- Carries a motor's rotor and a propeller in a sealed underwater thruster of a small survey boat.
- Positions run aft from the fore bearing's front face.
- Two 608 bearings (8 x 22 x 7): at 0 to 7 and 61 to 68. The fore one must take thrust ahead, the aft one thrust astern.
- Rotor: bore 10, from 13 to 49, slid on from the front.
- Two rubber lip seals for an 8 mm shaft: 86 to 91 and 93 to 98.
- Propeller hub: bore 8, from 100 to 120, driven by a 3 mm cross pin at 103 and held by a washer and an M6 lock nut, about 9 mm together.
- 0.95 N m peak, 7,000 rpm both ways, 120 N of thrust.
- Fresh and salt water aft of the seals.
- 300 a year.

Salt water decides the material: 316 stainless, turned between centres, ground, carburised at low temperature and passivated. Plain 316 is too soft for the rubbing seals: they want at least 45 HRC, about 420 HB, and annealed 316 has at most about 220 HB. The carburising, at least 0.02 mm deep from 86 to 98, hardens the surface to about 1,000 HV, where 45 HRC is about 450 HV, and keeps its resistance to salt water. Nothing is ground after it, as the layer is so thin.

The largest diameter is an 11.5 mm collar from 49 to 61. The rotor stops against its front and the aft bearing against its back. The fore bearing meets the step up to the 10 mm rotor seat. Each bearing thus holds the shaft one way, and no circlip groove is needed.

The rotor seat is ground to 9.99 mm, so that the rotor's 10 mm bore slides on; a press-fit seat of 10.02 mm would stop it. Retaining compound fixes the rotor, and 0.95 N m loads it to only 0.2 MPa.

The seat's front edge is broken by only 0.1 mm. A 0.5 mm chamfer would leave the fore bearing a step 8.99 mm across, where a 608 needs about 10: the bearing's own corner, 0.3 to 0.6 mm, would take most or all of it. The step is now 9.79 mm across, about as wide as a rotor slid on from the front allows. Inside it the largest corner reaches 9.2 mm, which leaves π / 4 x (9.79² - 9.2²) = 8.8 mm² to take the 120 N of thrust, at 14 MPa. That is small for 316.

The journals are 8.002 mm for a light press. Behind the aft one the shaft drops to 7.96, so the bearing slides on freely from the tail, and the same ground surface runs under the seals and in the hub. Torsion there is 16 x 950 / (π x 7.96³) = 10 MPa. Even tripled at the pin hole, that is small for 316.

The 8 mm part ends 2 mm short of the hub's rear face, and the thread's relief fills those 2 mm, so the nut clamps the propeller before it runs out of M6 thread. Overall length is 130 mm.

CAD program (CadQuery, mm):

```python
"""Shaft along Z, which points aft. The fore bearing's front face is at z = 18, so z is the brief's position plus 18."""

import math
import cadquery as cq

WEB = 25
STATOR_AT = 31
STATOR_LENGTH = 36
BEARING_BORE = 8
BEARING_WIDTH = 7
AFT_BEARING_AT = 79
ROTOR_SEAT_D = 10
COLLAR_D = 11.5
PIN_AT = 121
PIN_D = 3
SHAFT_END = 148
SHAFT_THREAD = 6
CENTRE_DEPTH = 2.2
HUB_AT = 118
HUB_LENGTH = 20


def tan(degrees):
    return math.tan(math.radians(degrees))


def turned(*profile):
    """A solid of revolution about Z, from its half section in (radius, z)."""
    return cq.Workplane("XZ").polyline(profile).close().revolve(360, (0, 0, 0), (0, 1, 0))


def groove(root, middle, width, rim):
    """The ring to cut for a groove between two radii."""
    return cq.Workplane("XY", origin=(0, 0, middle - width / 2)).circle(rim).circle(root).extrude(width)


BEARING_END = AFT_BEARING_AT + BEARING_WIDTH
JOURNAL_R, SHAFT_START, HUB_END = BEARING_BORE / 2 + 0.001, WEB - BEARING_WIDTH, HUB_AT + HUB_LENGTH  # j5
SHAFT_FORE = [(JOURNAL_R - 0.5, SHAFT_START), (JOURNAL_R, SHAFT_START + 0.5), (JOURNAL_R, WEB), (ROTOR_SEAT_D / 2 - 0.105, WEB), (ROTOR_SEAT_D / 2 - 0.005, WEB + 0.1),  # a small edge break, as the fore bearing needs the step
              (ROTOR_SEAT_D / 2 - 0.005, STATOR_AT + STATOR_LENGTH), (COLLAR_D / 2, STATOR_AT + STATOR_LENGTH)]  # the rotor slides on, and is held by retaining compound
SHAFT_AFT = [(SHAFT_THREAD / 2 - 0.7, SHAFT_END), (SHAFT_THREAD / 2, SHAFT_END - 0.7), (SHAFT_THREAD / 2, HUB_END - 2), (BEARING_BORE / 2 - 0.52, HUB_END - 2),
             (BEARING_BORE / 2 - 0.02, HUB_END - 3), (BEARING_BORE / 2 - 0.02, BEARING_END + 3), (JOURNAL_R, BEARING_END + 2), (JOURNAL_R, AFT_BEARING_AT), (COLLAR_D / 2, AFT_BEARING_AT)]  # carburised after grinding, for the lip seals
SHAFT_RELIEF = (SHAFT_THREAD / 2 - 0.7, HUB_END - 1, 2)

centre = CENTRE_DEPTH * tan(30)
pin_hole = cq.Workplane("XZ", origin=(0, 0, PIN_AT)).circle(PIN_D / 2).extrude(COLLAR_D / 2, both=True)
shaft = (
    turned((0, SHAFT_START + CENTRE_DEPTH), (centre, SHAFT_START), *SHAFT_FORE, *SHAFT_AFT[::-1], (centre, SHAFT_END), (0, SHAFT_END - CENTRE_DEPTH))
    .cut(groove(*SHAFT_RELIEF, COLLAR_D / 2))
    .cut(pin_hole)
)

result = shaft
```
